Between the body of a twin-piston actuator and its rear cover, a part is needed that shuts the cover's air channels and ends the two 21 mm bores, at up to 0.6 MPa. Across from the centre, to the right as seen from the cover, and up from the base, the bores lie at ±17.8, 18.5; air passes through from the body at ±27.5, 31.5, and returns to the bores at 17, 12 and -17, 25. It drops into the cover's recess of 66.4 x 35.6 mm, centred at 0, 20 and 3.8 mm deep, whose rim must stay off the body, and is held by an M3 pan-head screw at 0, 18.5 whose 2.4 mm high head must lie below the face; it must clear M5 screws at ±27.5, 5.7 and ±12, 34.3 and switches of 4 mm at ±32.5, 11.5 and 25.5, and seal to the body by a rubber bead 1 mm wide and 1.5 high, and to the cover by a like bead, which lies in the cover's own groove round the channels. Yearly number: 12,000.

The plate needs grooves and recesses on one side and a true face on the other, so it is die-cast in A380, faced on both sides and drilled. At 4 mm thick it stands 0.2 mm proud of the recess, which keeps the rim off the body, and it is 0.25 mm smaller all round so that it drops in.

Before each bore lies a recess of 19.6 mm, 1.5 deep, which gives the air room behind a piston at the end of its stroke. The 1 mm orifices open into these recesses. The holes from the body's passages are 2.5 mm, and the bead's groove closes round each one separately, so that no air slips straight into the nearer bore. At 1.15 mm deep it squeezes the bead by 23%. Straight walls would drag in the die, so the groove's have 3° of draft: it narrows from 1.6 mm at the face to 1.48 at the floor, which still leaves room for the bead, 1.3 mm wide when squeezed.

The screw's pocket is 2.6 mm deep and hides the head. Open notches clear the cover screws and the switches.

CAD program (CadQuery, mm):

```python
"""Inner plate: x across, y up from the base, z away from the body, whose face is at z = 0.
Names that end in Y and Z give places across and up, which are x and y here."""

import math
import cadquery as cq

WIDTH = 70
HEIGHT = 40
BORE_Y = 17.8
BORE_Z = 18.5
PASSAGE_Y = 27.5
PASSAGE_Z = 31.5
GROOVE_Y = 32.5
GROOVE_ZS = (11.5, 25.5)
COVER_DRAFT = 1
CORE_DRAFT = 3
COVER_BACK = 0.4  # from the body's base and top, which are mounting faces: a cover floats 0.15 on its screws
COVER_H = HEIGHT - 2 * COVER_BACK
NOTCH_W = 4.8  # lets a switch through to its groove wherever the cover sits
COVER_SCREW = 5
SCREW_INSET, LOW_SCREW_Y, HIGH_SCREW_Y = 5.7, 27.5, 12
CHAMBER_D, CHAMBER_DEPTH = 19.6, 1.5  # lets the air reach a piston at the end of its stroke
POCKET_R, CAST_FILLET = 1.2, 0.5
MIDDLE_POCKET = (7.6, 13.6)  # round the head of the inner plate's screw
RIM, INNER_T, INNER_PLAY = 1.8, 4, 0.25  # the rear cover's rim round the inner plate
INNER_SCREW = 3
INNER_SCREW_SEAT = 2.6
CHANNEL_OFF = 6.5
CHANNEL_END = 17
REAR_ORIFICE, TRANSFER_D = 1, 2.5
BEAD_GROOVE_W = 1.6
BEAD_GROOVE = 1.15
BEAD_FLOOR_W = BEAD_GROOVE_W - 2 * BEAD_GROOVE * math.tan(math.radians(CORE_DRAFT))  # the groove is cast, so its walls are drafted
GASKET_R = 11.7
EAR_R = 3.4
GASKET_BAR = 9
CLEARANCE = {3: 3.4, 5: 5.5}  # ISO 273


def both_sides(*points):
    return [(side * x, y) for x, y in points for side in (1, -1)]


BORES = both_sides((BORE_Y, BORE_Z))
PASSAGES = both_sides((PASSAGE_Y, PASSAGE_Z))
GROOVES = both_sides(*((GROOVE_Y, z) for z in GROOVE_ZS))
COVER_SCREWS = both_sides((LOW_SCREW_Y, SCREW_INSET), (HIGH_SCREW_Y, HEIGHT - SCREW_INSET))
ORIFICES = [(CHANNEL_END, BORE_Z - CHANNEL_OFF), (-CHANNEL_END, BORE_Z + CHANNEL_OFF)]


def run(a, b, width, z, depth, angle):
    """A round-ended strip from a to b, drawn from height z through depth, narrowing by the draft angle."""
    return (
        cq.Workplane("XY", origin=((a[0] + b[0]) / 2, (a[1] + b[1]) / 2, z))
        .slot2D(math.dist(a, b) + width, width, math.degrees(math.atan2(b[1] - a[1], b[0] - a[0])))
        .extrude(depth, taper=angle)
    )


def rounded_block(x, y, width, height, radius, depth, angle):
    """A round-cornered block on z = 0, narrowing upwards by the draft angle."""
    outline = cq.Sketch().rect(width, height).vertices().fillet(radius)
    return cq.Workplane("XY", origin=(x, y, 0)).placeSketch(outline).extrude(depth, taper=angle)


def bore_cones(bottom_r, top_r, height):
    cone = cq.Solid.makeCone(bottom_r, top_r, height)
    return cq.Workplane("XY").pushPoints(BORES).eachpoint(lambda loc: cone.moved(loc))


def gasket_groove():
    """Two rings, each with an ear round its air passage, tied by two bars. Each ring is closed, which shuts its ear off from the bore.
    What is joined is drawn at the face and narrows towards the floor; what is cut out is drawn at the floor and narrows towards the face."""
    groove = (
        cq.Workplane("XY")
        .pushPoints([(0, BORE_Z - GASKET_BAR), (0, BORE_Z + GASKET_BAR)])
        .rect(2 * BORE_Y, BEAD_GROOVE_W)
        .extrude(BEAD_GROOVE, taper=CORE_DRAFT)
    )
    # From each bore to its air passage
    for bore, passage in zip(BORES, PASSAGES):
        groove = groove.union(run(bore, passage, 2 * EAR_R + BEAD_GROOVE_W, 0, BEAD_GROOVE, CORE_DRAFT))
        groove = groove.cut(run(bore, passage, 2 * EAR_R - BEAD_FLOOR_W, BEAD_GROOVE, -BEAD_GROOVE, CORE_DRAFT))
    return groove.union(
        bore_cones(GASKET_R + BEAD_GROOVE_W / 2, GASKET_R + BEAD_FLOOR_W / 2, BEAD_GROOVE)
    ).cut(
        bore_cones(GASKET_R - BEAD_GROOVE_W / 2, GASKET_R - BEAD_FLOOR_W / 2, BEAD_GROOVE)
    )


def inner_plate_blank():
    plate = rounded_block(
        0,
        HEIGHT / 2,
        WIDTH - 2 * (RIM + INNER_PLAY),
        COVER_H - 2 * (RIM + INNER_PLAY),
        2 - INNER_PLAY,
        INNER_T,
        CORE_DRAFT,
    )
    # Round each cover screw, and out to the nearer long edge
    width = CLEARANCE[COVER_SCREW] + 0.3
    for x, y in COVER_SCREWS:
        end = (x, y + math.copysign(2 * SCREW_INSET, y - HEIGHT / 2))
        plate = plate.cut(run((x, y), end, width, INNER_T, -INNER_T, 2 * COVER_DRAFT))
    # Switch notches
    width = NOTCH_W + 0.4
    for x, y in GROOVES:
        end = (math.copysign(WIDTH / 2 + width, x), y)
        plate = plate.cut(run((x, y), end, width, INNER_T, -INNER_T, 2 * COVER_DRAFT))
    return plate


middle_pocket = (
    rounded_block(0, BORE_Z, *MIDDLE_POCKET, POCKET_R, INNER_SCREW_SEAT, 2 * CORE_DRAFT)
    .faces(">Z")
    .edges()
    .fillet(CAST_FILLET)
)

plate = (
    inner_plate_blank()
    .cut(gasket_groove())
    .cut(bore_cones(CHAMBER_D / 2, CHAMBER_D / 2 - 0.15, CHAMBER_DEPTH))  # the shallow room before each bore
    .cut(middle_pocket)
)

plate = (
    plate.faces(">Z")
    .workplane(origin=(0, 0, INNER_T))
    .pushPoints(PASSAGES)
    .hole(TRANSFER_D)
    .pushPoints(ORIFICES)
    .hole(REAR_ORIFICE)
    .pushPoints([(0, BORE_Z)])
    .hole(CLEARANCE[INNER_SCREW])
)

result = plate
```
